- Closes a drone's motor pod from below. It also holds the speed controller in its potting compound and takes away its heat, about 15 W.
- Datum: where arm and motor axes cross; x outboard, z up.
- Pod floor: underside at z = −23, with a round opening of 74.6 mm.
- Controller board: 72 mm across, 1.6 thick, underside at z = −20.4. Compound (1 W/mK) must cover joints up to 2.5 mm above it.
- Four M3 screws from below at x, y = ±17 clamp cover and board to posts above.
- Navigation lamp shines down at (28, 0); its lens has a 10.9 mm stub.
- Service opening at (−23, 0) for a 10 mm plug.
- Rain and propeller wash; 600 a year.

One part can be lid, potting cup and heat sink if it is metal, so I mill it from 6061 plate, from both sides.

The cup is 72.7 mm inside, just over the board, and its 0.8 mm wall rises to z = −16.3, the level the compound must reach. Outside, the wall is 74.3 mm and centres in the pod's opening. A 76 mm flange, 1 mm thick, covers the gap.

The floor is 1.6 mm. Four bosses, 7 mm across and 2 mm high, hold the board off it and take the screws' clamping force. The compound fills that 2 mm gap: 15 W × 0.002 m / (1 × 0.0041 m²) is a rise of only about 7 K.

An 11 mm hole takes the lens and a 10 mm hole the service plug. Four curved grooves, 1 mm deep, mark the underside. Tumbling breaks the edges, and black e-coat protects the metal from rain.

The model, in build123d:

```python
"""Pod cover. Closes the pod from below; it is the cup in which the speed controller is potted, and cools it."""

import math
from build123d import *

POD_BOTTOM = -23
POD_LOW_HOLE = 74.6
COVER_D, COVER_BOTTOM, COVER_T, COVER_SCREW_XY = 76, -24, 1.6, 17
COVER_BOSS_D, COVER_BOSS_H, COVER_RIM_T = 7, 2, 0.8
COVER_GROOVE_R, COVER_GROOVE_W, COVER_GROOVE_ARC, COVER_GROOVE_DEPTH = (27, 32), 2.5, 44, 1
LENS_X = 28
LENS_HOLE = 11
PLUG_X = -23
PLUG_HOLE = 10
BOARD_T = 1.6
ESC_Z = COVER_BOTTOM + COVER_T + COVER_BOSS_H
ESC_TOP = ESC_Z + BOARD_T
POTTING_TOP = ESC_TOP + 2.5  # over the bridge and every soldered joint
CLEAR = {3: 3.4, 4: 4.5, 5: 5.5}
UP = (Align.CENTER, Align.CENTER, Align.MIN)
SIDES = (-1, 1)


def sin(degrees):
    return math.sin(math.radians(degrees))


def cos(degrees):
    return math.cos(math.radians(degrees))


def tan(degrees):
    return math.tan(math.radians(degrees))


def four(x, y):
    return [(i * x, j * y) for i in SIDES for j in SIDES]


def blends(corners):
    """For each corner (x, y, radius): where its arc starts, its middle and its end. A radius shrinks to fit a short side."""
    points, count = [Vector(c[0], c[1]) for c in corners], len(corners)
    legs = [(points[k - 1] - p, points[(k + 1) % count] - p) for k, p in enumerate(points)]
    halves = [a.get_angle(b) / 2 for a, b in legs]
    wanted = [c[2] / tan(half) if len(c) > 2 else 0 for c, half in zip(corners, halves)]
    out = []
    for k, (p, (a, b), half, cut) in enumerate(zip(points, legs, halves, wanted)):
        if cut:
            cut *= min(1, 0.98 * a.length / (cut + wanted[k - 1]), 0.98 * b.length / (cut + wanted[(k + 1) % count]))
            a, b = a.normalized(), b.normalized()
            out.append((p + a * cut, p + (a + b).normalized() * cut * (1 - sin(half)) / cos(half), p + b * cut))
        else:
            out.append((p, None, p))
    return out


def outline(corners):
    """The face within corners (x, y) or (x, y, radius), looking up."""
    arcs, edges = blends(corners), []
    for (start, middle, end), following in zip(arcs, arcs[1:] + arcs[:1]):
        if middle is not None:
            edges.append(Edge.make_three_point_arc(start, middle, end))
        edges.append(Edge.make_line(end, following[0]))
    face = Face(Wire(edges))
    return face if face.normal_at().Z > 0 else -face


def about_z(profile):
    """The half section (radius, z) of a round piece."""
    return Plane.XZ * outline(profile)


COVER_SCREWS = four(COVER_SCREW_XY, COVER_SCREW_XY)
COVER_SPIGOT_R = POD_LOW_HOLE / 2 - 0.15
CUP_R, CUP_FLOOR = COVER_SPIGOT_R - COVER_RIM_T, COVER_BOTTOM + COVER_T

with BuildPart() as cover:
    revolve(about_z([(0, COVER_BOTTOM), (COVER_D / 2, COVER_BOTTOM), (COVER_D / 2, POD_BOTTOM), (COVER_SPIGOT_R, POD_BOTTOM),
                     (COVER_SPIGOT_R, POTTING_TOP), (CUP_R, POTTING_TOP), (CUP_R, CUP_FLOOR), (0, CUP_FLOOR)]), Axis.Z)
    with Locations(*[(x, y, CUP_FLOOR) for x, y in COVER_SCREWS]):
        Cylinder(COVER_BOSS_D / 2, COVER_BOSS_H, align=UP)
        Hole(CLEAR[3] / 2)
    with Locations((LENS_X, 0)):
        Hole(LENS_HOLE / 2)
    with Locations((PLUG_X, 0)):
        Hole(PLUG_HOLE / 2)
    with BuildSketch(Plane.XY.offset(COVER_BOTTOM)):
        for radius in COVER_GROOVE_R:
            for middle in (90, 270):
                SlotArc(Edge.make_circle(radius, start_angle=middle - COVER_GROOVE_ARC / 2, end_angle=middle + COVER_GROOVE_ARC / 2), COVER_GROOVE_W)
    extrude(amount=COVER_GROOVE_DEPTH, dir=(0, 0, 1), mode=Mode.SUBTRACT)

result = cover.part
```
